We need the sheet for a servo motor's stator: 100 sheets make a 50 mm stack, so 3,000,000 a year. All sizes are from the motor's axis, in mm.

Inside turns a magnet rotor, 26 across, with 8 poles and about 0.9 T in the gap, at up to 300 Hz. Outside is an aluminium frame with a 55 bore that reaches 95 °C. It is fitted hot and must hold the stack against 3.82 N m.

Twelve coils sit one to a tooth. Each coil side needs 22.7 mm² between radius 14.8 and 23.9, with a 0.35 liner on steel. Finished coils stand 0.3 apart, so no winding needle can pass between them; find a way to wind them all the same. Plastic end pieces locate on every tooth by a peg, 1.24 across, at radius 25.7 on its centreline.

Keep the twelve teeth as one piece for stacking.

Coils 0.3 mm apart can only be wound with the teeth spread, yet the sheet must stay whole. So the yoke is sheared between the teeth, and eleven webs, 0.5 mm wide, stay at the outside as hinges. The twelfth joint is open. The stack unrolls to a straight chain, is wound, and rolls shut.

Three million a year calls for a progressive die, in 0.5 mm M400-50A electrical steel.

- The bore is 27 mm, for a 0.5 mm air gap.
- Each tooth is 4.2 mm wide. It gathers flux from 7.1 mm of bore: 7.1 × 0.9 / 4.2 = 1.5 T, which leaves a little for the coils' own field.
- The outside is 55.08 mm. Warming to 95 °C costs 0.045 mm of that 0.08 mm grip, so the frame still holds.
- A 0.6 mm hole ends each seam at its hinge.
- Peg holes are 1.3 mm. Notches 1.1 mm deep at the chain's ends give the winder's jaws a hold.

CAD program (build123d, mm):

```python
"""Lamination. Twelve teeth, each with its share of the yoke, on eleven hinge webs."""

from math import cos, radians, sin
from build123d import *

FRAME_BORE = 55
TEETH = 12
LAMINATION_T = 0.5
SHRINK_FIT = 0.08
STATOR_OD, STATOR_BORE = FRAME_BORE + SHRINK_FIT, 27
TOOTH_W = 4.2  # carries the flux of three times the rated torque
SHOE_X, YOKE_X = 14.4, 24.3  # along a tooth: the underside of its shoe, and the inside of its yoke
SLOT_OPENING = 2.2
SLOT_R = 0.4
HINGE_WEB, HINGE_HOLE = 0.5, 0.6
HINGE_R = STATOR_OD / 2 - HINGE_WEB - HINGE_HOLE / 2
END_NOTCH = 1.1  # deep, where the chain's two ends meet; the winder's jaws take hold there
SEAM_W = 0.02  # the seams in the yoke are sheared and lie shut; drawn with a width
PEG_R = 25.7
PEG_D = 1.3


def polar(r, angle):
    return r * cos(radians(angle)), r * sin(radians(angle))


TOOTH_PITCH = 360 / TEETH
PEGS = [polar(PEG_R, k * TOOTH_PITCH) for k in range(TEETH)]
SEAM_ANGLES = [(k + 0.5) * TOOTH_PITCH for k in range(TEETH)]  # the chain ends at the first; the others are hinged


def slot_corners():
    """One side of a slot, whose middle is the x axis: where the shoe ends, where the tooth meets shoe and yoke, and where the seam starts."""
    c, s = cos(radians(TOOTH_PITCH / 2)), sin(radians(TOOTH_PITCH / 2))
    from_tooth = lambda x, y: (x * c + y * s, x * s - y * c)
    return from_tooth(SHOE_X, (SHOE_X * s - SLOT_OPENING / 2) / c), from_tooth(SHOE_X, TOOTH_W / 2), from_tooth(YOKE_X, TOOTH_W / 2), (YOKE_X / c, 0)


def slots():
    *corners, seam = slot_corners()
    side = [(STATOR_BORE / 2 - 1, SLOT_OPENING / 2), *corners]
    with BuildSketch() as slot:
        Polygon(*[(x, -y) for x, y in side], seam, *side[::-1], align=None)
        fillet([v for v in slot.vertices() if abs(v.Y) > SLOT_OPENING / 2 + 0.1], SLOT_R)
    with BuildSketch() as pattern:
        with PolarLocations(0, TEETH, TOOTH_PITCH / 2):
            add(slot.sketch)
    return pattern.sketch


with BuildPart() as lamination:
    with BuildSketch():
        Circle(STATOR_OD / 2)
        Circle(STATOR_BORE / 2, mode=Mode.SUBTRACT)
        add(slots(), mode=Mode.SUBTRACT)
        with Locations(*PEGS):
            Circle(PEG_D / 2, mode=Mode.SUBTRACT)
        with Locations(*[polar(HINGE_R, a) for a in SEAM_ANGLES[1:]]):
            Circle(HINGE_HOLE / 2, mode=Mode.SUBTRACT)
        with Locations(polar(STATOR_OD / 2, SEAM_ANGLES[0])):
            SlotOverall(2 * END_NOTCH, HINGE_HOLE, rotation=SEAM_ANGLES[0], mode=Mode.SUBTRACT)
        with PolarLocations(HINGE_R, TEETH, SEAM_ANGLES[0]):
            Rectangle(HINGE_R - YOKE_X, SEAM_W, align=(Align.MAX, Align.CENTER), mode=Mode.SUBTRACT)
    extrude(amount=LAMINATION_T)

result = lamination.part
```
